Two gripper fingers hold metal parts 20 to 26 mm thick, weighing up to 0.3 kg. The fingers' inner faces are 42 mm apart when open and 32 when shut, and each needs a gripping piece to fill the difference. It sits on the last 20 mm of a finger 34 mm wide. Two M3 threads lie across the finger, 8.5 mm to each side of its middle and 10 mm from the end. Screws may come only from the gripping side, and nothing may stand out of that face. The grip reaches 50 N. Customers recut or replace the pieces to suit their parts; 2,000 a year.

The travel fixes the thickness. To close on 20 mm each piece must be at least (32 − 20) / 2 = 6 mm thick, and to open for 26 mm at most (42 − 26) / 2 = 8 mm. At 7 mm the gap runs from 28 to 18 mm, a little beyond the parts at both ends.

It is a rectangular block, 34 × 20 × 7 mm, that covers the finger's end. 6061-T6 is light, and a customer can easily cut a vee or step into it. It is milled from flat bar and anodised.

Two Ø3.4 holes match the finger's threads. Their Ø6 recesses are 3.2 mm deep, so an M3 head, 3 mm high, lies just below the gripping face, with 3.8 mm of metal under it. The face is plain, to suit any flat part.

The model, in build123d:

```python
"""Finger tip. It lies on the finger's inner face at z = 0 and grips at z = 7. x runs from the finger's middle, and the finger's end is at y = -151."""

import math
from collections import namedtuple
from build123d import *

UPPER_ARM = 365
X, Y, Z = Vector(1, 0, 0), Vector(0, 1, 0), Vector(0, 0, 1)
LEAD_IN = 0.5
REAM_STOCK = (0.2, 0.8)  # a reamed hole is drilled so much smaller and deeper
SPLIT = -12  # the robot's upper arm is made of two shells, which meet here
J3_MOTOR_X, J3_MOTOR_FACE, J3_MOTOR_TILT = -16, 44, -18
J3_BRACKET_T = 8
POST_SEATS = (Vector(-36, -60, 178), Vector(-47, -69, 254))
FLANGE_PCD = 31.5
FLANGE_RECESS = 20
Servo = namedtuple("Servo", "name frame corner waist pilot pcd screw shaft reach key stator brake encoder cap grams ears", defaults=((45, 135, 225, 315),))
SERVO_400 = Servo("AC servo motor 400 W 200 V, 1.27 N m, flange 60, with 24 V brake and absolute encoder", 60, 38.6, 33, 50, 70, 4, 12, 20, 4, 58, 26, 19, 40, 1400)
Belt = namedtuple("Belt", "profile pitch width back driver driven length spare", defaults=(0,))  # an idler takes up the spare length
J3_BELT = Belt("GT3", 5, 9, 1.9, 20, 20, 370, 3)
PITCH = {2: 0.4, 3: 0.5, 4: 0.7, 5: 0.8, 6: 1, 8: 1.25}
CLEAR = {3: 3.4, 4: 4.5, 5: 5.5, 6: 6.6}


def belt_centres(belt):
    """The centre distance that the belt's length gives."""
    small, large = (n * belt.pitch / math.pi for n in (belt.driver, belt.driven))
    free = belt.length - belt.spare - math.pi * (small + large) / 2
    return (free + math.sqrt(free**2 - 2 * (large - small) ** 2)) / 4


J3_MOTOR = (J3_MOTOR_X, J3_MOTOR_FACE, UPPER_ARM - math.sqrt(belt_centres(J3_BELT) ** 2 - J3_MOTOR_X**2))
FRAME_L, FRAME_HALF, FRAME_LOW, FRAME_HIGH, FRAME_T, DECK_T, BACK_T = 104, 39, -63, 52, 8, 10, 10
CUPS = tuple((x, y) for x in (48, 90) for y in (-20.5, 20.5))
WIDE_X = 76
SMALL_AT = (63, -3)
SMALL_BODY = (34, 56, 46)
FINGER_W, FINGER_L, FINGER_T, TIP_L, TIP_T = 34, 48, 10, 20, 7
FINGER_TAPER, FINGER_TAPER_L = 10, 24  # its back falls at this angle toward the end
SENSOR_ARM = (88, 164, 16, 13, 21)  # from x, to x, thick, underside, top
SENSOR_D, SENSOR_PITCH = 8, 1  # M8x1, the barrel of IEC 60947-5-2


def block(xs, ys, zs):
    """A box between two values on each axis."""
    low, high = (Vector(*(pick(v) for v in (xs, ys, zs))) for pick in (min, max))
    return Solid.make_box(*(high - low), Plane(low))


def lozenge(xs, ys, zs, way, r):
    """A box whose edges along way are rounded."""
    box = block(xs, ys, zs)
    return box.fillet(r, box.edges().filter_by(Axis((0, 0, 0), way))) if r else box


def across(way):
    """The direction from which angles about way are counted."""
    return Y if abs(Vector(way).X) > 0.9 else X


def ring(centre, way, pcd, angles, start=0):
    """Spots on a bolt circle about way; angles is their number, or a list."""
    plane = Plane(Vector(centre), across(way), way)
    angles = [start + 360 * k / angles for k in range(angles)] if isinstance(angles, int) else angles
    return [plane.from_local_coords((pcd / 2 * math.cos(math.radians(a)), pcd / 2 * math.sin(math.radians(a)))) for a in angles]


def on_side(points, y):
    return [Vector(x, y, z) for x, z in points]


Cut = namedtuple("Cut", "kind d depth spots way above island fine", defaults=(0, 0, 0))
Slab = namedtuple("Slab", "xs ys zs way r root", defaults=(0, 0))


def pitch_of(cut):
    return cut.fine or PITCH[cut.d]


def cutters(cut):
    """The metal that a feature takes away."""
    if isinstance(cut, Slab):
        box = lozenge(*cut[:5])
        return [box.fillet(cut.root, box.faces().sort_by(Axis((0, 0, 0), cut.way))[0].edges()) if cut.root else box]
    r, top = cut.d / 2, cut.above
    profile = [(cut.island / 2, top), (r, top), (r, -cut.depth), (cut.island / 2, -cut.depth)]
    if cut.kind == "seat":
        profile[1:2] = [(r + LEAD_IN, top)] * (top > 0) + [(r + LEAD_IN, 0), (r, -LEAD_IN)]
    if cut.kind in ("tap", "ream"):
        under, deeper = (pitch_of(cut), 2 * pitch_of(cut)) if cut.kind == "tap" else REAM_STOCK
        core, bottom = r - under / 2, -cut.depth - deeper
        profile[3:] = [(core, -cut.depth), (core, bottom), (0, bottom)]
    tool = Solid.revolve(Face(Wire.make_polygon([(a, 0, b) for a, b in profile])), 360, Axis.Z)
    return [tool.moved(Plane(Vector(spot), z_dir=cut.way).location * Rot(0, 0, 37)) for spot in cut.spots]


def machine(features, frame=Location()):
    """Takes a table of features, given in a frame, out of the part that is being built: faces and bores first, then the holes."""
    holes = [c for c in features.values() if isinstance(c, Cut) and c.kind in ("drill", "tap", "ream")]
    for cut in features.values():
        if cut not in holes:
            add([tool.moved(frame) for tool in cutters(cut)], mode=Mode.SUBTRACT, clean=False)
    if holes:
        add([tool.moved(frame) for cut in holes for tool in cutters(cut)], mode=Mode.SUBTRACT)


J3_BRACKET_SCREWS = [(SPLIT, 26, 184), (SPLIT, 38, 184), (SPLIT, 32, 157)]
BRACKET_Y = -79  # the inner face of the upper arm's conduit bracket
Milled = namedtuple("Milled", "xs ys zs cuts")
FRAME_IN = FRAME_T - FRAME_HALF
SMALL_FACE = -FRAME_HALF - SMALL_BODY[1] - 7  # the face of the small gripper's guide
FINGER_END = SMALL_FACE - 1 - FINGER_L
DECKS = {"Cup plate": FRAME_LOW + DECK_T / 2, "Top plate": FRAME_HIGH - DECK_T / 2}
SIDE_SCREWS = {"Back plate": ((5, -41), (5, 33)), "Cup plate": tuple((x, DECKS["Cup plate"]) for x in (18, 70)), "Top plate": tuple((x, DECKS["Top plate"]) for x in (26, 78)),
               "Sensor arm": ((94, -2),)}  # (x, z)
CORNER_SCREWS = {name: [Vector(0, y, z) for y in (-12, 29)] for name, z in DECKS.items()}  # they close the frame into a box
TOOL_SCREWS = ring((BACK_T, 0, 0), X, FLANGE_PCD, 4, 45)
SMALL_SCREWS = [(SMALL_AT[0], FRAME_IN, SMALL_AT[1] + v) for v in (-15, 15)]
WIDE_SCREWS = [(WIDE_X + u, v, FRAME_HIGH - DECK_T) for u in (-22, 22) for v in (-15, 15)]
FINGER_SCREWS = [(0, SMALL_FACE - v) for v in (6, 15)]
TIP_SCREWS = [(u, FINGER_END + TIP_L / 2) for u in (-8.5, 8.5)]
SENSOR_Y, SENSOR_Z, PIPE_Z = FRAME_IN + SENSOR_ARM[2] / 2, 5, -6
GRIPPER_CLAMP = (28, FRAME_HALF, DECKS["Top plate"])
HOSE_HOLE = Vector(26, FRAME_IN, 14)
SENSOR_DOWEL = (97, FRAME_IN, 13)
POST_RISE = POST_SEATS[1] - POST_SEATS[0]
POST_HOLES = ((0, 0), (0, math.hypot(POST_RISE.X, POST_RISE.Z)))  # (x, z) on the arm's bracket, from its lower post
ARM_CLAMPS, ARM_CLAMP_Y, EAR_T = ((-4.5, -32), (-4.5, 104)), -104, 5
J3_FOOT, J3_FOOT_T, J3_FOOT_GRIP, J3_ROOT = (149, 190.5), 22, 15, 3  # the bracket's foot: from and to z, thick, under the screws' heads; the blends into the plate
J3_MOTOR_SCREWS = ring(J3_MOTOR, Y, SERVO_400.pcd, 4, 45 + J3_MOTOR_TILT)


def edge_threads(name):
    return Cut("tap", 4, 10, on_side(SIDE_SCREWS[name], FRAME_IN), -Y)


def corner_threads(name):
    return Cut("tap", 4, 11, [spot + X * BACK_T for spot in CORNER_SCREWS[name]], -X)


MILLED = {
    "J3 motor bracket": Milled((J3_MOTOR_X - 30, J3_MOTOR_X + 30), (20, J3_MOTOR_FACE + J3_BRACKET_T), (J3_FOOT[0], J3_MOTOR[2] + 36), {
        "motor face": Slab((-60, 30), (19, J3_MOTOR_FACE), (J3_FOOT[1], 290), -Y, root=J3_ROOT),
        "corner": Slab((J3_MOTOR_X + 21.5, 40), (J3_MOTOR_FACE - 1, 60), (J3_MOTOR[2] + 26, 300), Y, 4.5),
        "rear corner": Slab((-60, J3_MOTOR_X - 7), (J3_MOTOR_FACE - 1, 60), (J3_MOTOR[2] + 28, 300), Y, 4.5),
        "lower corner": Slab((-60, J3_MOTOR_X - 21.5), (J3_MOTOR_FACE - 1, 60), (140, J3_MOTOR[2] - 21), Y, 4.5),
        "foot face": Slab((SPLIT, 30), (10, 60), (140, J3_FOOT[1] + J3_ROOT), X, root=J3_ROOT),
        "foot back": Slab((-60, SPLIT - J3_FOOT_T), (10, 60), (140, J3_FOOT[1] + J3_ROOT), -X, root=J3_ROOT),
        "foot side": Slab((-60, 30), (J3_MOTOR_FACE + 4, 60), (140, J3_FOOT[1] - 8), Y, root=J3_ROOT),
        "motor pilot": Cut("pocket", SERVO_400.pilot + 0.05, J3_BRACKET_T + 1, [Vector(J3_MOTOR) + Y * J3_BRACKET_T], Y),
        "motor screws": Cut("tap", 4, J3_BRACKET_T + 1.5, [spot + Y * J3_BRACKET_T for spot in J3_MOTOR_SCREWS[1::2]], Y),
        "screw recesses": Cut("sink", 9.5, J3_FOOT_T - J3_FOOT_GRIP, [Vector(spot) - X * J3_FOOT_T for spot in J3_BRACKET_SCREWS], -X),
        "screw holes": Cut("drill", CLEAR[5], J3_FOOT_GRIP + 1, [Vector(spot) - X * J3_FOOT_GRIP for spot in J3_BRACKET_SCREWS], -X)}),
    "Arm bracket": Milled((-17, 8), (ARM_CLAMP_Y, BRACKET_Y), (-39, 111), {
        **{f"{name} ear": Slab((-18, 9), (ARM_CLAMP_Y + EAR_T, BRACKET_Y + 1), zs, Y) for name, zs in (("lower", (-40, -11)), ("upper", (83, 112)))},
        "post holes": Cut("drill", 5.5, 26, on_side(POST_HOLES, ARM_CLAMP_Y), -Y), "screw recesses": Cut("sink", 9.5, 6, on_side(POST_HOLES, ARM_CLAMP_Y), -Y),
        "clamp screws": Cut("tap", 5, EAR_T + 2, on_side(ARM_CLAMPS, ARM_CLAMP_Y), -Y)}),
    "Back plate": Milled((0, BACK_T), (FRAME_IN, FRAME_HALF), (FRAME_LOW, FRAME_HIGH), {
        "centring seat": Cut("pocket", FLANGE_RECESS, 4, [(0, 0, 0)], -X), "pin hole": Cut("ream", 5, 5, ring((0, 0, 0), X, FLANGE_PCD, 1), -X),
        "screw holes": Cut("drill", 5.5, BACK_T + 1, TOOL_SCREWS, X), "screw recesses": Cut("sink", 9.5, 5, TOOL_SCREWS, X), "edge threads": edge_threads("Back plate"),
        "corner holes": Cut("drill", 4.3, BACK_T + 1, sum(CORNER_SCREWS.values(), []), -X), "corner recesses": Cut("sink", 8, 4, sum(CORNER_SCREWS.values(), []), -X)}),
    "Side plate": Milled((0, FRAME_L), (-FRAME_HALF, FRAME_IN), (FRAME_LOW, FRAME_HIGH), {
        "screw holes": Cut("drill", 4.3, FRAME_T + 1, on_side(sum(SIDE_SCREWS.values(), ()), -FRAME_HALF), -Y),
        "screw recesses": Cut("sink", 8, 4, on_side(sum(SIDE_SCREWS.values(), ()), -FRAME_HALF), -Y),
        "gripper holes": Cut("drill", 5.5, FRAME_T + 1, SMALL_SCREWS, Y), "hose hole": Cut("drill", 16, FRAME_T + 1, [HOSE_HOLE], Y),
        "spare thread": Cut("tap", 4, FRAME_T + 1.5, [(50, FRAME_IN, -30)], Y), "pin hole": Cut("ream", 5, 4.5, [SENSOR_DOWEL], Y)}),
    "Cup plate": Milled((BACK_T, FRAME_L), (FRAME_IN, FRAME_HALF), (FRAME_LOW, FRAME_LOW + DECK_T), {
        "plunger holes": Cut("drill", 12.2, DECK_T + 1, [(x, y, FRAME_LOW) for x, y in CUPS], -Z), "edge threads": edge_threads("Cup plate"),
        "corner threads": corner_threads("Cup plate")}),
    "Top plate": Milled((BACK_T, FRAME_L), (FRAME_IN, FRAME_HALF), (FRAME_HIGH - DECK_T, FRAME_HIGH), {
        "gripper holes": Cut("drill", 4.5, DECK_T + 1, WIDE_SCREWS, -Z), "edge threads": edge_threads("Top plate"), "corner threads": corner_threads("Top plate"),
        "clamp screw": Cut("tap", 5, 9, [GRIPPER_CLAMP], Y)}),
    "Sensor arm": Milled(SENSOR_ARM[:2], (FRAME_IN, FRAME_IN + SENSOR_ARM[2]), (-12, SENSOR_ARM[4]), {
        "throat": Slab((SENSOR_ARM[0] + 19, SENSOR_ARM[1] - 7), (FRAME_IN - 1, FRAME_IN + SENSOR_ARM[2] + 1), (-30, SENSOR_ARM[3]), -Z),
        "lug": Slab((SENSOR_ARM[1] - 20, SENSOR_ARM[1] + 1), (FRAME_IN - 1, FRAME_IN + SENSOR_ARM[2] + 1), (-30, -1.5), -Z),
        "sensor thread": Cut("tap", SENSOR_D, 9.5, [(SENSOR_ARM[1], SENSOR_Y, SENSOR_Z)], X, fine=SENSOR_PITCH),
        "pipe thread": Cut("tap", 5, 6.5, [(SENSOR_ARM[0] + 19, SENSOR_Y, PIPE_Z)], X), "edge threads": edge_threads("Sensor arm"),
        "pin hole": Cut("ream", 5, 8.5, [SENSOR_DOWEL], -Y)}),
    "Finger": Milled((-FINGER_W / 2, FINGER_W / 2), (FINGER_END, SMALL_FACE - 1), (-FINGER_T / 2, FINGER_T / 2), {
        "screw holes": Cut("drill", 4.5, FINGER_T + 1, [(*p, FINGER_T / 2) for p in FINGER_SCREWS], Z), "tip screws": Cut("tap", 3, FINGER_T + 1, [(*p, FINGER_T / 2) for p in TIP_SCREWS], Z),
        "taper": Cut("pocket", 64, 0, [(0, FINGER_END + FINGER_TAPER_L, FINGER_T / 2)], Z.rotate(Axis.X, FINGER_TAPER), 5)}),
    "Finger tip": Milled((-FINGER_W / 2, FINGER_W / 2), (FINGER_END, FINGER_END + TIP_L), (0, TIP_T), {
        "screw holes": Cut("drill", 3.4, TIP_T + 1, [(*p, TIP_T) for p in TIP_SCREWS], Z), "screw recesses": Cut("sink", 6, 3.2, [(*p, TIP_T) for p in TIP_SCREWS], Z)}),
}
name = "Finger tip"

xs, ys, zs, cuts = MILLED[name]
with BuildPart() as piece:
    with Locations(tuple(sum(v) / 2 for v in (xs, ys, zs))):
        Box(*(v[1] - v[0] for v in (xs, ys, zs)))
    machine(cuts)

result = piece.part
```
